The core of a ten-pole servo rotor is a stack 36 mm long, built from this sheet and closed by one end sheet; a motor takes 71 of this one, which makes 4.26 million a year.

From the shaft's axis:
- The shaft's seat is 22.03 mm across. A key 6 mm wide stands 2.5 mm above it, with 26 mm of straight length.
- Ten magnets lie round the core. Each is 10.4 mm wide with a flat underside at 17.5 mm from the axis, is bonded on, and gives about 0.95 T. They must sit evenly spaced before the bond sets.
- Torque peaks at 7.17 N m both ways; speed reaches 5,000 rpm.
- The stack has to leave the press in one piece, ready to go on the shaft.

The magnets want flat seats, so the outline is a decagon with its flats at 17.5 mm. Between flats stands a nub 0.7 mm high. Each seat is 0.1 mm wider than the magnet at either side, so the nubs space the magnets and leave room for adhesive.

The sheet is 0.5 mm M400-50A, stamped. Five half-sheared pegs of 1.4 mm on a 14.5 mm radius lock each sheet to the next in the die, and the keyway falls midway between two of them.

The bore is 22.00 mm. That light press only centres the stack; the key carries the torque. At its peak the key's flank sees 7,170 / 11 = 652 N over 2.5 × 26 mm, or 10 MPa.

The keyway is 2.8 mm deep and lies under the middle of a flat, which leaves 3.7 mm of iron. Even half a magnet's flux there would make only 0.95 × 5.2 / 3.7 = 1.3 T, well short of saturation.

CAD program (build123d, mm):

```python
"""Rotor lamination."""

import math
from build123d import *

SHEET = 0.5
INTERLOCK_D = 1.4
INTERLOCK_H = 0.25
POLES = 10
ROTOR_FLAT = 17.5
ROTOR_BORE = 22
NUB_H = 0.7
ROTOR_INTERLOCKS, INTERLOCK_RADIUS = 5, 14.5
MAGNET_W = 10.4
MAGNET_PLAY = 0.1
KEY_W = 6
KEY_HUB_DEEP = 2.8


def polar(radius, degrees):
    return radius * math.cos(math.radians(degrees)), radius * math.sin(math.radians(degrees))


def turned(point, degrees):
    """A corner, with its radius if it has one, turned about the origin."""
    c, s = polar(1, degrees)
    return (point[0] * c - point[1] * s, point[0] * s + point[1] * c, *point[2:])


def outline(corners, plane=Plane.XY):
    """A sketch through corners (x, y) or (x, y, radius)."""
    if sum(a[0] * b[1] - a[1] * b[0] for a, b in zip(corners, [*corners[1:], corners[0]])) < 0:
        corners = corners[::-1]
    with BuildSketch(plane) as shape:
        Polygon(*[c[:2] for c in corners], align=None)
        for x, y, radius in (c for c in corners if len(c) > 2):
            fillet(shape.vertices().sort_by_distance((x, y, 0))[0], radius)
    return shape.sketch


def lamination(shape, interlocks, end):
    """A sheet with its interlocks; the end sheet of a pack is pierced there, and takes the last pegs."""
    with BuildPart() as sheet:
        extrude(shape, amount=SHEET)
        with BuildSketch(), Locations(*interlocks):
            Circle(INTERLOCK_D / 2)
        extrude(amount=SHEET if end else INTERLOCK_H, mode=Mode.SUBTRACT)
        if not end:
            with BuildSketch(Plane.XY.offset(SHEET)), Locations(*interlocks):
                Circle(INTERLOCK_D / 2)
            extrude(amount=INTERLOCK_H)
    return sheet.part


def rotor_corners():
    """Ten flats, with a nub between each two that places the magnets."""
    x = MAGNET_W / 2 + MAGNET_PLAY
    pole = [(x, ROTOR_FLAT + NUB_H), (x, ROTOR_FLAT), (-x, ROTOR_FLAT), (-x, ROTOR_FLAT + NUB_H)]
    return [turned(c, 360 / POLES * k) for k in range(POLES) for c in pole]


HUB_KEYWAY = [(side * (KEY_W / 2 + 0.02), -y) for side, y in ((1, ROTOR_BORE / 2 - 2), (1, ROTOR_BORE / 2 + KEY_HUB_DEEP), (-1, ROTOR_BORE / 2 + KEY_HUB_DEEP), (-1, ROTOR_BORE / 2 - 2))]
CORE_INTERLOCKS = [polar(INTERLOCK_RADIUS, 90 + 360 / ROTOR_INTERLOCKS * k) for k in range(ROTOR_INTERLOCKS)]
end = False

with BuildSketch() as shape:
    add(outline(rotor_corners()))
    Circle(ROTOR_BORE / 2, mode=Mode.SUBTRACT)
    add(outline(HUB_KEYWAY), mode=Mode.SUBTRACT)

result = lamination(shape.sketch, CORE_INTERLOCKS, end)
```
